A turbomolecular pump needs a vacuum wall around its rotor and stator stack. The same wall is the outer guard if the rotor bursts. Heights count from the wall's lower end.

- It joins a base-side flange and an inlet flange, both stainless 304, permanently and leak-tight. Each flange will be recessed 3 mm to suit its outside; the recess floors are 159 mm apart.
- Spacer rings of 334.7 mm outside diameter fill it up to 159 mm. It slides down over them and centres them.
- Screw washers on the lower flange, from 3 mm up, reach inward to a diameter of 351.6 mm.
- Outside pressure is 1 bar, with high vacuum and corrosive gas inside.
- No crevice may open into the vacuum.
- A burst rotor puts in about 31 kN m for 5 ms.
- Quantity: 300 a year.

Vacuum hardly loads this wall: 0.1 MPa × 174 / 6.5 gives 2.7 MPa of hoop stress. The 6.5 mm is there for a burst rotor. The 335 mm bore leaves 0.15 mm a side around the spacers, and the 348 mm outside clears the screw washers by 1.8 mm.

Stainless 304 welds to the flanges and stands up to corrosive gas better than bare aluminium. The part is turned from tube, because a solid billet would mostly become chips.

Each end of the bore has a 3 mm chamfer, which a weld from inside fills. The crevice in the flange recess then lies on the air side. The bore is finished after welding, in line with the lower flange, which removes the distortion.

If one weld carries the whole burst torque on its 3 mm face, the shear is 31,000,000 / (2π × 169² × 3) = 58 MPa. 304 yields at roughly 120 MPa in shear. The local blow from fragments is still to be tested.

The model, in OpenSCAD:

```openscad
// Casing.

$fn = 360;

JOINT_Z = 229;
SHOULDER_Z = 402;
CASING_D = 348;
JOINT_T = 17;
CASING_BORE = 335;
REBATE_H = 3;
WELD = 3;
CASING_Z = JOINT_Z + JOINT_T - REBATE_H;
CASING_H = SHOULDER_Z - CASING_Z;

// Half a turned section, with a weld chamfer at each end of the bore.
module casing_outline() {
    bore = CASING_BORE / 2;
    polygon([
        [bore, WELD],
        [bore + WELD, 0],
        [CASING_D / 2, 0],
        [CASING_D / 2, CASING_H],
        [bore + WELD, CASING_H],
        [bore, CASING_H - WELD]
    ]);
}

rotate_extrude() casing_outline();
```
